A floor-standing frame carries a vibration-isolated laboratory table. Its left and right leg pairs are tied together near the floor at the back only, because the front stays open for the user's knees. This part is that tie.

- Legs: 50.8 mm square steel tube with 3.18 mm walls, inner faces 1,010.2 mm apart.
- A 6 mm steel plate, 50.8 mm wide and 104 mm high, lies against each leg and covers the tie's end completely. The plates' facing sides are 998.2 mm apart.
- Axis: 150 mm above the floor, at mid-height of the plates.
- Each plate has two M8 bolts, 40 mm above and below the axis, with their heads on the tie's side. A 13 mm spanner must reach them.
- Each leg carries up to 750 N from the table top. The tie takes none of that, but resists sideways lean of the legs and twist between the pairs.
- Indoors, wiped with diluted alcohol.
- 300 a year.

The tie has to resist bending in two planes: upright when the legs lean, and level when one leg pair twists against the other. A square tube is equally stiff in both. A flat bar of the same steel area, 50.8 × 11.7 mm, would bend about 30 times as easily across its thin side.

I use the legs' own stock, 50.8 mm square with a 3.18 mm wall in S235, so one tube size serves both. It also leaves 14.6 mm from each bolt's axis to the tube's face, enough for a ring spanner.

At 300 a year the part is sawn square to 998.2 mm and welded to its plates, then powder coated against wiping and damp. The plates close both ends, so heated air would blow through the last of the weld. A 4 mm vent at mid-length lets it out. It faces down, where liquid does not collect.

The model, in build123d:

```python
"""Rear brace."""

from build123d import *

WIDTH = 1168
PLATE_W = 107
PLATE_T = 6
SIDE_X = (WIDTH - PLATE_W) / 2
LEG = 50.8
LEG_R = 4
LEG_WALL, VENT_D = 3.18, 4
REAR_BRACE_L = 2 * (SIDE_X - PLATE_T) - LEG


def tube_section(w, h, wall, r):
    with BuildSketch() as section:
        RectangleRounded(w, h, r)
        RectangleRounded(w - 2 * wall, h - 2 * wall, r - wall, mode=Mode.SUBTRACT)
    return section.sketch


def facing(at, out, x=None):
    return Plane(at, x_dir=x, z_dir=out).location


LEG_SECTION = tube_section(LEG, LEG, LEG_WALL, LEG_R)
length = REAR_BRACE_L

with BuildPart() as tube:
    extrude(Plane.YZ * LEG_SECTION, length)
    with Locations(facing((length / 2, 0, -LEG / 2), (0, 0, -1))):
        Hole(VENT_D / 2, LEG_WALL)  # vent for welding

result = tube.part
```
